Fingers, often gloved and wet, open and close a lab pump's head by a thin steel lever. Give that lever a grip.
- Lever: 6 mm round stainless rod, knurled towards its end, which lies 63 mm from the pivot.
- The pump head's side reaches 42 mm from the pivot; leave room beside it for a fingertip's edge. The grip should not stand out past the case's side, at 67 mm.
- Push: up to 10 N across the lever, 56 mm from the pivot. The grip must not turn or pull off.
- No sharp edges, and no gaps that hold liquid.
- It is wiped with 70% ethanol.
- 3,000 a year.

Moulding the grip straight onto the rod leaves no gap for liquid and needs no glue or screw. The plastic fills the knurl, which stops it turning or pulling off. I use PA6, which is tough enough for a thin wall round steel.

It runs from 46 to 66 mm from the pivot. That keeps 4 mm from the head's side and stays inside the case's width. The middle lies at 56 mm, where the push is wanted. The rod enters 17 mm, and 3 mm of plastic closes over its end.

The shape is a slim barrel: 8 mm at the neck, 11.5 mm at the belly 5 mm further out, then tapering to 9 mm at the tip. Wet fingers can hook behind the belly. It is also the widest place, so the mould parts there and both ends draw freely. The wall is 1 mm at the neck and 2.75 mm at the belly. The tip is rounded by 0.8 mm. The neck's rim is rounded by 0.5 mm, since fingers that hook behind the belly can meet it: left plain, it would be a crisp corner of 109° and miss the call for no sharp edges. The rounding leaves a flat ring 0.65 mm wide against the rod, so the plastic doesn't thin out to a weak lip.

The model, in CadQuery:

```python
"""Knob. Its neck stands on z = 0, KNOB_AT from the pivot, and z runs outwards along the lever, which starts LEVER_TAIL behind the pivot."""

import cadquery as cq

LEVER_D = 6
LEVER_L = 67
LEVER_TAIL = 4
KNOB_AT, KNOB_L, KNOB_D, KNOB_NECK, KNOB_TIP, KNOB_BELLY = 46, 20, 11.5, 8, 9, 5

lever = (
    cq.Workplane("XY")
    .circle(LEVER_D / 2)
    .extrude(LEVER_L - LEVER_TAIL - KNOB_AT)  # knurled under the knob
    .faces(">Z")
    .edges()
    .chamfer(0.5)
)

knob = (
    cq.Workplane("XZ")
    .polyline([
        (0, 0),
        (KNOB_NECK / 2, 0),
        (KNOB_D / 2, KNOB_BELLY),
        (KNOB_D / 2, KNOB_BELLY + 1),
        (KNOB_TIP / 2, KNOB_L),
        (0, KNOB_L),
    ])
    .close()
    .revolve(360, (0, 0), (0, 1))
    .faces(">Z")
    .edges()
    .fillet(0.8)
    .faces("<Z")
    .edges()
    .fillet(0.5)  # fingers behind the belly meet this rim
    .cut(lever)
)

result = knob
```
